- Non-turning friction plate for the tilt brake of a rotary table. It must carry torque to the housing without play, yet move along the axis.
- The housing has a 162 mm recess with a 128 mm bore in its floor. Four M5 threads sit in that floor on a 149 mm circle, 90 degrees apart. Spacers of 8.5 mm diameter, as wide as the screw heads, hold the plate off the floor.
- Turning discs of 139 mm diameter lie against the plate. A piston ridge, 130 to 138 mm in diameter, pinches the pack.
- Twelve return springs of 8 mm diameter pass through to the housing on the 149 mm circle, at 35, 45 and 55 degrees from each screw.
- Worst torque on one plate: 170 N m, half of the brake's 340 N m, as it lies between two discs. Travel at each clamping: up to 0.6 mm, which should cost little of the piston's 13 kN.
- Runs in oil. 600 a year.

Pins or splines would let the plate slide, but they need play. Here the plate is screwed down and its own metal flexes. Four 1 mm slots, each spanning 50 degrees, part the screwed rim from the friction track and leave straps 10.25 mm wide.

The plate is laser cut from 0.5 mm spring steel. Moving 0.6 mm over a free length of 28 mm bends a strap to 3 x 206,000 x 0.5 x 0.6 / 28² = about 240 MPa, and to about 290 MPa at the narrower slot ends. All straps together take only about 60 N from the piston. At 1 mm thick they would take eight times that.

Torque pulls each strap with 170 / (4 x 0.0745) = 570 N. Over the narrowest free section, 8.25 x 0.5 mm, that is about 140 MPa.

The slots end in 3 mm eyes against cracks, and these lie outside the 138 mm track. Holes of 9.5 mm let the springs pass freely.

The model, in FreeCAD:

```python
"""Tilt brake plate. It is screwed to the casting by four straps, which give along the axis and carry the torque without play."""

import math

import FreeCAD as App
import Part
from FreeCAD import Vector

Z = Vector(0, 0, 1)
CLEAR = {3: 3.4, 4: 4.5, 5: 5.5, 6: 6.6, 8: 9, 10: 11, 12: 13.5}
DISC_T = 0.5
SPRINGS = 12
SPRING_D = 8


def polar(r, angle):
    return Vector(r * math.cos(math.radians(angle)), r * math.sin(math.radians(angle)), 0)


def ring(circle, count, start=0):
    return [polar(circle / 2, start + 360 * k / count) for k in range(count)]


def drilled(places, d, depth):
    return [Part.makeCylinder(d / 2, depth, p) for p in places]


barrel = 162
plate_start = 45
plate_screws = ring(barrel - 13, 4, plate_start)
springs = [place for angle in (35, 45, 55) for place in ring(barrel - 13, SPRINGS // 3, plate_start + angle)]
STRAP_ANGLE, STRAP_SLOT, STRAP_EYE = 25, 1, 3

slot_r = barrel / 2 - 11.25
slot_in = slot_r - STRAP_SLOT / 2
slot_out = slot_r + STRAP_SLOT / 2

# the slots end in eyes against cracks, outside the friction track
eye_r = slot_r + (STRAP_EYE - STRAP_SLOT) / 2
eye_top = eye_r + STRAP_EYE / 2
# angle from the middle of an eye to where the slot's outer side runs into it
mouth = math.degrees(math.acos((eye_r**2 + slot_out**2 - (STRAP_EYE / 2) ** 2) / (2 * eye_r * slot_out)))
out_angle = STRAP_ANGLE - mouth

in_start, in_end = polar(slot_in, -STRAP_ANGLE), polar(slot_in, STRAP_ANGLE)
out_start, out_end = polar(slot_out, -out_angle), polar(slot_out, out_angle)
outline = Part.Wire([
    Part.Arc(in_start, polar(slot_in, 0), in_end).toShape(),
    Part.Arc(in_end, polar(eye_top, STRAP_ANGLE), out_end).toShape(),
    Part.Arc(out_end, polar(slot_out, 0), out_start).toShape(),
    Part.Arc(out_start, polar(eye_top, -STRAP_ANGLE), in_start).toShape(),
])
slot = Part.Face(outline).extrude(Z * DISC_T)
count = len(plate_screws)
slots = [slot.rotated(Vector(), Z, plate_start + 360 * k / count) for k in range(count)]

plate = Part.makeCylinder(barrel / 2 - 0.5, DISC_T)
plate = plate.cut(Part.makeCylinder(barrel / 2 - 17, DISC_T))
plate = plate.cut(slots)
plate = plate.cut(drilled(plate_screws, CLEAR[5], DISC_T) + drilled(springs, SPRING_D + 1.5, DISC_T))

result = plate
Part.show(result)
```
